Each of the drone's four legs is an 18 × 1.2 mm aluminium tube that must come off with hand tools when bent. Design the socket that holds its top under the plastic floor.

Datum: the floor's flat underside, z = 0, and the line of two M5 bolts, x = 0, with x outward. The bolts are 40 mm apart along that line and run in 8 mm aluminium spacers, which must also locate your part; their length will follow it. Under each, a 15 mm washer presses with 1.7 kN. The leg's axis meets the floor midway between the bolts at x −17.3 and leans outward by 20° on its way down.

In a landing at three times full weight the leg pushes up along its axis with 350 N and across it with 90 N. Mud, rain and fertiliser. We'll build 8,000 a year.

The leg pushes hard along its axis and must still come out, so the socket is a stop plus a clamp. Glass-filled nylon doesn't corrode against the tube, and moulding handles the 20° lean at no extra cost. The mould parts through the leg's axis.

A barrel 24.6 mm across holds the tube over 34 mm. The tube's end stands on a shoulder inside, where 350 N over 63 mm² is 5.5 MPa. The barrel is slit on its outer side. Two M3 screws close the slit, and they run in brass inserts, so that a leg can be changed many times.

The flange is 5 mm thick and 56 mm long. Its two 8.3 mm holes fit the spacers closely and locate the part. Under each washer the nylon sees 1,700 / 123 = 14 MPa. A 3.2 mm web joins barrel and flange on the side to which the leg leans.

The part in build123d (millimetres):

```python
"""Leg socket. Here the floor's underside lies at z = 494, and the line of bolts at x = 119."""

import math
from build123d import *

DRAFT = 0.6
CLEAR_3 = 3.3
FLOOR_Z = 494
BEAM_X = 115
FRAME_BOLT_X = 119
BEAM_SLEEVE = (8, 1.2)
BEAM_SLEEVE_HOLE = BEAM_SLEEVE[0] + 0.3
LEG_D = 18
LEG_LEAN = 20
SKID_X = 275
FOAM_D = 36
SKID_Z = FOAM_D / 2
FOOT_FLANGE = 5
FOOT_BOLT_Y = 20
SOCKET_L = 70
SOCKET_GRIP = 34
TEE_D = 24
TEE_EAR = 13.5
TEE_BOSS = 7.3
TEE_SEAT = 6.2
SOCKET_INSERT = (4, 5.7)
Y = Vector(0, 1, 0)
Z = Vector(0, 0, 1)
CUT = Mode.SUBTRACT
SIDES = (1, -1)


def tan(degrees):
    return math.tan(math.radians(degrees))


def rect(x0, x1, y0, y1):
    return [(x0, y0), (x1, y0), (x1, y1), (x0, y1)]


def inset(points, by):
    """A polygon with each side moved inward."""
    turn = math.copysign(1, sum(a[0] * b[1] - a[1] * b[0] for a, b in zip(points, points[1:] + points[:1])))
    moved = []
    for before, p, after in zip(points[-1:] + points[:-1], points, points[1:] + points[:1]):
        m, n = (Z.cross(Vector(*b[:2]) - Vector(*a[:2])).normalized() * turn for a, b in ((before, p), (p, after)))
        q = Vector(*p[:2]) + (m + n) * (by / (1 + m.dot(n)))
        hollow = m.cross(n).Z * turn < 0
        moved.append((q.X, q.Y, *(max(r + (by if hollow else -by), 0.3) for r in p[2:])))
    return moved


def outline(points, z=0.0):
    """A closed wire through (x, y) corners; (x, y, r) is a corner with that radius."""
    runs, edges = [], []
    for before, p, after in zip(points[-1:] + points[:-1], points, points[1:] + points[:1]):
        corner = Vector(*p[:2], z)
        m, n = ((Vector(*q[:2], z) - corner).normalized() for q in (before, after))
        half, r = math.radians(m.get_angle(n)) / 2, p[2] if len(p) > 2 else 0
        runs.append((corner + m * (r / math.tan(half)), corner + (m + n).normalized() * (r / math.sin(half) - r) if r else None, corner + n * (r / math.tan(half))))
    for (a, middle, b), following in zip(runs, runs[1:] + runs[:1]):
        if middle is not None:
            edges.append(Edge.make_three_point_arc(a, middle, b))
        if (following[0] - b).length > 1e-6:
            edges.append(Edge.make_line(b, following[0]))
    return Wire(edges)


def radiused(points, r):
    return [(*p[:2], r) for p in points]


def prism(points, z0, z1, draft=0.0, on=Plane.XY):
    """A polygon drawn at z0 and extruded to z1, narrowing by the draft (widening, if that is negative)."""
    if not draft:
        return on * Solid.extrude(Face(outline(points, z0)), Z * (z1 - z0))
    return on * Solid.make_loft([outline(points, z0), outline(inset(points, abs(z1 - z0) * tan(draft)), z1)], ruled=True)


def slab(points, z0, z1, parting=0.0, draft=1.0, on=Plane.XY):
    """A prism from z0 to z1 that is widest at a mould's parting and drafted both ways."""
    return on * Solid.make_loft([outline(inset(points, abs(z - parting) * tan(draft)), z) for z in (z0, parting, z1)], ruled=True)


def rod(start, way, length, d, draft=0.0):
    """A round from start along way, narrowing by the draft."""
    plane = Plane(origin=start, z_dir=way)
    return Solid.make_cone(d / 2, d / 2 - length * tan(draft), length, plane) if draft else Solid.make_cylinder(d / 2, length, plane)


def turned(profile, start=(0, 0, 0), way=Z):
    """An (r, height) profile revolved about the axis from start along way."""
    return Plane(origin=start, z_dir=way) * Solid.revolve(Plane.XZ * Face(outline(profile)), 360, Axis.Z)


def block(x0, x1, y0, y1, z0, z1):
    return Solid.make_box(abs(x1 - x0), abs(y1 - y0), abs(z1 - z0), Plane(origin=(min(x0, x1), min(y0, y1), min(z0, z1))))


LEG_DOWN = Vector(math.sin(math.radians(LEG_LEAN)), 0, -math.cos(math.radians(LEG_LEAN)))
LEG_OUT = Y.cross(LEG_DOWN) * -1


def leg_x(z):
    return SKID_X - (z - SKID_Z) * tan(LEG_LEAN)


SOCKET_TOP = Vector(leg_x(FLOOR_Z), 0, FLOOR_Z)
SOCKET_SCREWS = [SOCKET_TOP + LEG_DOWN * s + LEG_OUT * TEE_EAR for s in (SOCKET_L - 25, SOCKET_L - 7)]
SOCKET_AXIS = Plane(origin=SOCKET_TOP, x_dir=LEG_OUT, z_dir=LEG_DOWN)


def socket_core():
    """The leg's seat, the drafted room above it, and the clamping slit."""
    seat = SOCKET_L - SOCKET_GRIP
    room = turned([(0, 0), (7, 0), (7.4, seat), (LEG_D / 2, seat), (LEG_D / 2, SOCKET_L - 1), (LEG_D / 2 + 0.5, SOCKET_L), (LEG_D / 2 + 0.5, SOCKET_L + 40), (0, SOCKET_L + 40)]).fuse(prism(rect(5, 20, -0.5, 0.5), seat + 2, SOCKET_L + 40, -DRAFT))
    return (SOCKET_AXIS * room) & block(0, 200, -50, 50, 300, FLOOR_Z - FOOT_FLANGE - 0.6)


def socket_recess():
    return prism(radiused(rect(-9, 20, -9, 9), 8), -6, 14, 2, SOCKET_AXIS) & block(0, 200, -50, 50, FLOOR_Z - 2.6, 520)


drilled = True

with BuildPart() as socket:
    add(rod(SOCKET_TOP - LEG_DOWN * 6, LEG_DOWN, SOCKET_L + 6, TEE_D + 0.6))
    add(slab([(SOCKET_TOP.X, FLOOR_Z - 1), (BEAM_X + 13, FLOOR_Z - 1), (BEAM_X + 13, FLOOR_Z - 6), (leg_x(462) + 11, 462), (leg_x(462), 462)], -1.6, 1.6, on=Plane.XZ))
    for at in SOCKET_SCREWS:
        add(turned([(0, -TEE_SEAT), (4, -TEE_SEAT), (4.1, 0), (4, TEE_BOSS), (0, TEE_BOSS)], at, -Y))
    add(slab(rect(SOCKET_TOP.X - 16, BEAM_X + 14, FLOOR_Z - FOOT_FLANGE - 0.2, FLOOR_Z + 9), -FOOT_BOLT_Y - 8, FOOT_BOLT_Y + 8, draft=DRAFT, on=Plane.XZ))
    add(block(0, 200, -50, 50, FLOOR_Z, 520), mode=CUT)
    add(socket_core(), mode=CUT)
    add(socket_recess(), mode=CUT)
    if drilled:
        add([rod((FRAME_BOLT_X, i * FOOT_BOLT_Y, FLOOR_Z), -Z, 6, BEAM_SLEEVE_HOLE) for i in SIDES], mode=CUT)
    add([rod(at - Y * TEE_BOSS, Y, depth, d) for at in SOCKET_SCREWS for d, depth in ((CLEAR_3, 2 * TEE_BOSS), (SOCKET_INSERT[0], TEE_BOSS))], mode=CUT)

result = socket.part
```
